This is the outer skin of a round door knob, gripped all day by damp hands and wiped with cleaning fluids; a lock has two, so 200,000 are needed a year. It encloses a steel inner cup and must be held on it both ways: measured from the ball's centre, positive toward the hand, the cup is a 55.4 mm ball at its rear, with a flat rear land 1.5 mm thick at -17.5 mm and a front edge of 27 mm radius at +6 mm. The land has slots 3.6 mm wide between radii of 18.5 and 21.1 mm, every 30 degrees except at the top, through which up to 34 N m must pass; a rear cap of 40.24 mm pushes into the mouth, and a 15.8 mm lock face or button comes through the front, where a cylinder ends at +19 mm.

Skin that is rubbed and washed daily shouldn't depend on plating, so the shell is stainless 304, drawn from 0.8 mm sheet and brushed. Over the 55.4 mm cup that makes a 57 mm ball.

The front is dished to a floor at +20 mm, just clear of the cylinder, with a 16.2 mm hole. Its rim is rounded to 2.4 mm for the hand. The rear mouth is about 41 mm, too small for the cup, so the shell is drawn with a straight skirt and closed after the cup is in. The cup's front edge then meets the inside of the ball, and the shell can't slide either way.

Eleven tabs, 3.5 mm wide and 3 mm long, stand in the slots. At 20.5 mm radius each carries 34,000 / 20.5 / 11 = 150 N, or about 126 MPa on its edge if they share evenly. The same tabs grip the cap.

CAD program (CadQuery, mm):

```python
"""Knob shell."""

from math import asin, atan2, cos, pi, sin, sqrt, tan
import cadquery as cq

KNOB_R = 28.5
KNOB_HOLE = 16.2
DISH_R, DISH_FLOOR_R, DISH_FLOOR = 12.6, 8.5, 20
KNOB_T, MOUTH, TAB_R, TAB_W, TAB_H, TABS = 0.8, -18.8, 20.1, 3.5, 3, range(120, 450, 30)  # wall, rear edge and tabs of the shell
LIP_FILLET, FLOOR_FILLET = 2.4, 1


def polar(centre, r, angle):
    """The point (r, z) at a radius and angle about a centre."""
    return (centre[0] + r * cos(angle), centre[1] + r * sin(angle))


# Slope of the dish's side, and the centres of the fillets at its floor and lip
slope = atan2(sqrt(KNOB_R**2 - DISH_R**2) - DISH_FLOOR, DISH_R - DISH_FLOOR_R)
floor_centre = (DISH_FLOOR_R - FLOOR_FILLET * tan(slope / 2), DISH_FLOOR + FLOOR_FILLET)
side_distance = DISH_FLOOR_R * sin(slope) - DISH_FLOOR * cos(slope)
lip = slope - asin((side_distance + LIP_FILLET) / (KNOB_R - LIP_FILLET))
lip_centre = polar((0, 0), KNOB_R - LIP_FILLET, lip)
lip_mid = (slope + pi / 2 + lip) / 2

# The ball with its dished face
inner_r = KNOB_R - KNOB_T
inner_lip = LIP_FILLET - KNOB_T
inner_floor = FLOOR_FILLET + KNOB_T
shell = (
    cq.Workplane("XZ")
    .moveTo(0, DISH_FLOOR)
    .lineTo(floor_centre[0], DISH_FLOOR)
    .threePointArc(
        polar(floor_centre, FLOOR_FILLET, (slope - pi) / 2),
        polar(floor_centre, FLOOR_FILLET, slope - pi / 2),
    )
    .lineTo(*polar(lip_centre, LIP_FILLET, slope + pi / 2))
    .threePointArc(polar(lip_centre, LIP_FILLET, lip_mid), polar(lip_centre, LIP_FILLET, lip))
    .threePointArc((KNOB_R, 0), (sqrt(KNOB_R**2 - MOUTH**2), MOUTH))
    .lineTo(sqrt(inner_r**2 - MOUTH**2), MOUTH)
    .threePointArc((inner_r, 0), polar(lip_centre, inner_lip, lip))
    .threePointArc(polar(lip_centre, inner_lip, lip_mid), polar(lip_centre, inner_lip, slope + pi / 2))
    .lineTo(*polar(floor_centre, inner_floor, slope - pi / 2))
    .threePointArc(
        polar(floor_centre, inner_floor, (slope - pi) / 2),
        (floor_centre[0], DISH_FLOOR - KNOB_T),
    )
    .lineTo(0, DISH_FLOOR - KNOB_T)
    .close()
    .revolve(360, (0, 0), (0, 1))
)

# tucked into the cup's slots, they carry the torque
tab_ring = (
    cq.Workplane("XY", origin=(0, 0, MOUTH))
    .circle(TAB_R + KNOB_T)
    .circle(TAB_R)
    .extrude(TAB_H)
)
tabs = (
    cq.Workplane("XY", origin=(0, 0, MOUTH))
    .polarArray(TAB_R, TABS[0], TABS[-1] - TABS[0], len(TABS))
    .rect(4 * KNOB_T, TAB_W)
    .extrude(TAB_H)
    .intersect(tab_ring)
)

knob_hole = (
    cq.Workplane("XY", origin=(0, 0, DISH_FLOOR - 2))
    .circle(KNOB_HOLE / 2)
    .extrude(4)
)

result = shell.union(tabs).cut(knob_hole)
```
